This part roofs a small drone's body and guides its battery, 100,000 a year. Sizes are in mm from the drone's centre, y forward, heights from the part's lower face: screws of 1.4 come up from the tray at (±13.6, −24.6) and (±13.5, 26.6), two more clamp the circuit board against that face at (±9, −21.3), and a micro USB socket, 7.5 by 2.45, sits in the rear wall at x 2.6. On the board, just behind the battery's nose, stands its connector, 13.6 wide and 5.35 high, and tabs of the tray reach 1.2 up inside the side walls at y ±16. The battery, 23 wide and from 0.2 to 9.3 high, enters from the front until its nose is at y −19.3, where a thumb may press with 50 N. The frame leaves a room 31 wide from y −26.5 to a front wall that recedes from y 27 at the middle to 32 at the sides, and 2.9 free all round the axis of each tray screw, under open ribs on a dome 11.95 high; a springy latch tongue, its underside at 12.95, must not be pushed in at y 23, and heat must escape upwards.

The battery shapes this part. Two unbroken guide walls run along it with 0.2 mm of play a side, flared by 0.6 mm at the mouth and tied to the outer walls by short ribs. At the nose, two ribs 0.9 mm thick run back to the rear wall and take the thumb's 50 N, 25 N each. Two rails under the roof keep the battery down, 0.2 mm above it.

I mould it in PA6, which is tough enough for crashes, with walls of 1 mm and a roof that is mostly 0.9. Screw posts have 1.1 mm pilots, in which the 1.4 mm screws form their thread. Heat leaves through a honeycomb of holes 3.9 mm across with 0.9 mm between them, placed where the frame's ribs leave the roof open. A rib on the roof stops the latch tongue 0.4 mm below its rest. The edges of the battery's mouth and the USB notch lean 3 degrees, so that core and cavity close on each other there and no slide is needed.

The part in CadQuery (millimetres):

```python
"""Body shell. Heights here are the drone's: the part's lower face lies at z = 17 (SEAM)."""

import math
import cadquery as cq

DRAFT = 0.6
SHUT_OFF = 3  # the lean of an edge along which a mould's halves shut on each other
RAIL_IN, RAIL_OUT = 8.4, 9.8
ROOF = (28.8, 260, 0)
RIM = (29.45, 400, -6)
TAB_BEAM = 13.4  # the frame's cross beam that carries the latch tongue, or tab, ends here; the shield below is a closed loop of the frame's ribs
SHIELD_OUT = [(0, -14.9), (6.2, -14.9, 2), (RAIL_OUT, -0.6), (RAIL_OUT, TAB_BEAM), (0, TAB_BEAM)]
SHIELD_IN = [(0, -13.3), (5.3, -13.3, 1.2), (8.3, -0.6, 10), (8.3, 9.4, 1.2), (6.7, 11.1, 1.2), (0, 11.1)]
SPINE_W = 1.5
BOW_AT, BOW_R, BOW_T = (-33.5, -3.2), 46.5, 1  # the curved rib beside each vent
TAB_TOP = 31.4
TAB_T = 1.45
HOOK_W = 8
TAB_REST_Y, BRACE_TOP = 23, 28.5  # a rib on the roof stops the tab if it is pushed down; a lower, wider one fits between the frame's two rails (RAIL_IN to RAIL_OUT) and braces them in a landing
SEAM, BODY_HALF, BODY_REAR, BODY_WALL, ROOF_T, PLAY = 17, 15.15, -26.2, 1, 0.9, 0.2
BODY = [(0, BODY_REAR), (BODY_HALF, BODY_REAR, 1.3), (BODY_HALF, 30.6, 1.2), (RAIL_IN, 26.7), (RAIL_IN - 0.6, 24.2), (0, 24.2)]
RIM_W, RIM_GAP, BEAD_H = 0.7, 0.25, 0.5
CELL_PITCH, CELL_AF, CELL_ROW = 4.8, 3.9, -19.3  # honeycomb
POSTS = [(13.6, -24.6), (13.5, 26.6)]
POST_R, FLARE_R, FLARE_H = 1.5, 2.75, 1.2
TIE_YS = (-11, 0, 12, 21)
RIB_T = 0.9
ROOF_RAIL_X = 5.5
GUIDE_REAR, MOUTH_FLARE = -18, 0.6  # two unbroken walls guide the battery from the flared mouth to here
MOUTH = [(0, 26.9), (11.5, 26.9), (15.7, 32.5), (0, 32.5)]  # bevels the mouth's two edges, so that they lean
PILOT_D = 1.1
PILOT_L = 5.8
CLEAR_D = 1.6
BOARD_SCREW = (9, -21.3)
USB_X = 2.6
USB_W = 7.5
USB_H = 2.45
PACK_HALF = 11.5
PACK_NOSE = -19.3
PACK_END = 29.8
PACK_BOTTOM = 17.2
PACK_SKIN = 0.65
CELL_T = 7
TAPE_T = 0.1
SWELL = 0.1 * CELL_T  # free room over the cell
PACK_FLOOR = PACK_BOTTOM + PACK_SKIN
CELL_TOP = PACK_FLOOR + TAPE_T + CELL_T
LID_Z = CELL_TOP + SWELL
PACK_TOP = LID_Z + PACK_SKIN


def outline(points):
    """A polygon through (u, v) or (u, v, corner radius)."""
    sketch = cq.Sketch().polygon([p[:2] for p in (*points, points[0])])
    for p in points:
        if len(p) > 2:
            sketch = sketch.vertices(cq.selectors.NearestToPointSelector((*p[:2], 0))).fillet(p[2]).reset()
    return sketch


def both_sides(half):
    """The whole of an outline whose right half runs from the middle line to the middle line."""
    straight = [half[0][1] == half[1][1], half[-1][1] == half[-2][1]]
    return half[straight[0]:len(half) - straight[1]] + [(-p[0], *p[1:]) for p in half[-2:0:-1]]


def beside(course, distance):
    """The course moved to its left, with its corner radii kept concentric."""
    ways = [(cq.Vector(*b[:2]) - cq.Vector(*a[:2])).normalized() for a, b in zip(course, course[1:])]
    moved = []
    for p, a, b in zip(course, ways[:1] + ways, ways + ways[-1:]):
        q = cq.Vector(*p[:2]) + cq.Vector(-a.y - b.y, a.x + b.x) * (distance / (1 + a.dot(b)))
        moved.append((q.x, q.y, *(max(r - math.copysign(1, a.cross(b).z) * distance, 0.3) for r in p[2:])))
    return moved


def band(course, near, far):
    return beside(course, near) + beside(course, far)[::-1]


def ball(top, radius, y, lift=0):
    """What lies under a domed face."""
    sphere = cq.Workplane().sphere(radius).translate((0, y, top + lift - radius))
    return cq.Workplane(origin=(0, y, 0)).circle(60).extrude(40).intersect(sphere)


def drafted(plan, start, to, draft=DRAFT):
    """A prism that narrows from the height start to the height to."""
    prism = cq.Workplane().placeSketch(outline(plan)).extrude(abs(to - start), taper=draft)
    if to < start:
        prism = prism.mirror("XY")
    return prism.translate((0, 0, start))


def upright(plan, start, to):
    return drafted(plan, start, to, 0)


def pair(shape):
    return shape.mirror("YZ", union=True)


def pairs(*places):
    return [(side * x, *rest) for x, *rest in places for side in (1, -1)]


def placed(solid, places, z):
    """Copies of a solid at the places (x, y), at the height z."""
    copies = [solid.moved(cq.Location((x, y, z))) for x, y in places]
    return cq.Workplane(obj=cq.Compound.makeCompound(copies))


def bow(radius, start, to):
    return cq.Workplane(origin=(*BOW_AT, start)).circle(radius).extrude(to - start)


def rectangle(x0, y0, x1, y1):
    return [(x0, y0), (x1, y0), (x1, y1), (x0, y1)]


def rims(*heights):
    """Right half of what stands up from the roof: the rims of the corner pockets and of the badge field."""
    x, inner = BODY_HALF - 0.1 - RIM_W, BOW_R + BOW_T + RIM_GAP
    front = [(RAIL_OUT + RIM_GAP, 4.3), (17, 6.6), (17, 33), (RAIL_OUT + RIM_GAP, 29)]
    front_pocket = [(RAIL_OUT + RIM_GAP + RIM_W, 5.3), (x, 6.5), (x, 29.2, 0.2), (RAIL_OUT + RIM_GAP + RIM_W, 27.1, 1.4)]
    badge = [(-1, SHIELD_IN[0][1]), *SHIELD_IN[1:-1], (-1, SHIELD_IN[-1][1])]
    corner_pocket = upright(
        [(0, BODY_REAR + 0.1 + RIM_W), (x, BODY_REAR + 0.1 + RIM_W, 0.5), (x, -8), (0, -8)], *heights
    ).cut(bow(inner + RIM_W, *heights))
    return (
        upright(rectangle(0, -28, 17, -7), *heights)
        .cut(bow(inner, *heights))
        .cut(corner_pocket)
        .union(upright(front, *heights))
        .union(upright(beside(badge, RIM_GAP), *heights))
        .cut(upright(front_pocket, *heights))
        .cut(upright(beside(badge, RIM_GAP + RIM_W), *heights))
        .cut(upright(rectangle(-2, -20, 0, 20), *heights))
    )


def beads(*heights):
    """Right half of the low steps on the roof: inside the corner pocket's curved rim, and round the shield's foot."""
    inner = BOW_R + BOW_T + RIM_GAP + RIM_W
    step = (
        bow(inner + RIM_W, *heights)
        .cut(bow(inner - RIM_W / 2, *heights))
        .intersect(upright(rectangle(0, BODY_REAR + RIM_W, BODY_HALF - RIM_W, -8), *heights))
    )
    foot = [(SPINE_W / 2 + RIM_GAP, SHIELD_OUT[0][1]), SHIELD_OUT[1], (8.7, -5)]
    return step.union(upright(band(foot, -RIM_GAP - RIM_W, -RIM_GAP), *heights))


def vents():
    """The honeycomb, as far as it shows between the ribs."""
    depth = 5
    heights = (PACK_TOP, PACK_TOP + depth)
    cells = [((column + row % 2 / 2) * CELL_PITCH, CELL_ROW + row * CELL_PITCH * math.sin(math.radians(60)))
             for row in range(-1, 4) for column in range(4)]
    holes = (
        cq.Workplane(origin=(0, 0, PACK_TOP))
        .pushPoints([cq.Location((x, y, 0), (0, 0, 1), 30) for x, y in cells])
        .polygon(6, CELL_AF / math.cos(math.radians(30)))
        .extrude(depth)
        .intersect(bow(BOW_R - 0.2, *heights))
        .intersect(upright([(SPINE_W / 2 + 0.3, -24.6), (7, -24.6), (7, -18.5), (16, -15), (16, -6.6), (SPINE_W / 2 + 0.3, -2)], *heights))
        .cut(upright(beside(SHIELD_OUT[:3], -0.1 - RIM_GAP - RIM_W) + [(0, 0)], *heights))
    )
    return pair(holes.solids().filter(lambda hole: hole.Volume() > 1.5 * depth).combine())


def shell_room():
    """The battery bay with its guide walls and their ties, its rails and stops, the screw posts, and the way to the socket.."""
    x, y, bay = BODY_HALF - BODY_WALL, BODY_REAR + BODY_WALL, PACK_HALF + PLAY
    plan = [(0, y), (x, y, 0.4), (x, POSTS[1][1]), (bay + 0.1, POSTS[1][1] + 0.6), (bay + MOUTH_FLARE, PACK_END - 0.3), (0, PACK_END - 0.3)]
    screw_x, screw_y = BOARD_SCREW
    ribs = [drafted(rectangle(bay - 0.04, GUIDE_REAR, bay - 0.04 + RIB_T, POSTS[1][1] + 0.8), 29, SEAM - 1)]
    ribs += [drafted(rectangle(bay + RIB_T / 2, tie - RIB_T / 2, x + 1, tie + RIB_T / 2), 29, SEAM - 1) for tie in TIE_YS]
    ribs.append(drafted(rectangle(screw_x - RIB_T / 2, y - 1, screw_x + RIB_T / 2, PACK_NOSE - 0.05), 29, SEAM - 1))
    ribs.append(drafted(rectangle(ROOF_RAIL_X - 0.4, -4, ROOF_RAIL_X + 0.4, 23.5), 29, PACK_TOP + PLAY))
    screws = pairs(*POSTS, BOARD_SCREW)
    room = (
        drafted(both_sides(plan), SEAM - 1, 31)
        .intersect(ball(*ROOF, lift=-ROOF_T))
        .union(drafted(rectangle(-bay, 15, bay, PACK_END), SEAM, PACK_TOP + PLAY))  # keeps the bay's height where the dome falls
    )
    for rib in ribs:
        room = room.cut(pair(rib))
    return (
        room.union(drafted(both_sides(MOUTH), SEAM - 1, PACK_TOP + PLAY, SHUT_OFF))
        .cut(placed(cq.Solid.makeCone(POST_R - 0.1, POST_R + 0.03, 12), screws, SEAM - 1))
        .union(drafted(rectangle(USB_X - USB_W / 2 - 0.45, BODY_REAR - 1, USB_X + USB_W / 2 + 0.45, y + 1), SEAM - 1, SEAM + USB_H + 0.3, SHUT_OFF))
        .union(placed(cq.Solid.makeCylinder(PILOT_D / 2, PILOT_L + 1), screws, SEAM - 1))
        .union(placed(cq.Solid.makeCone(CLEAR_D / 2 + 0.1, PILOT_D / 2 - 0.1, 0.45), screws, SEAM - 0.1))
    )


def make_body_shell():
    sunk = pair(upright(rectangle(0, -30, 20, 35), 25, 32).cut(rims(25, 32))).cut(ball(*ROOF))
    steps = pair(beads(27, 31)).intersect(ball(*ROOF, lift=BEAD_H))
    flare = (
        cq.Workplane("XZ")
        .polyline([(0, SEAM), (FLARE_R, SEAM), (FLARE_R, SEAM + 0.3), (POST_R - 0.4, SEAM + 0.3 + FLARE_H), (0, SEAM + 0.3 + FLARE_H)])
        .close()
        .revolve(360, (0, 0, 0), (0, 1, 0))
    )
    return (
        drafted(both_sides(BODY), SEAM, 31)
        .intersect(ball(*RIM))
        .cut(sunk)
        .union(steps)
        .union(placed(flare.val(), pairs(*POSTS), 0))
        .union(drafted(rectangle(-HOOK_W / 2, TAB_REST_Y - RIB_T / 2, HOOK_W / 2, TAB_REST_Y + RIB_T / 2), PACK_TOP, TAB_TOP - TAB_T - 0.4))
        .union(drafted(rectangle(0.15 - RAIL_IN, TAB_REST_Y - 0.6, RAIL_IN - 0.15, TAB_REST_Y + 0.6), PACK_TOP, BRACE_TOP))
        .cut(shell_room())
        .cut(vents())
    )


result = make_body_shell()
```
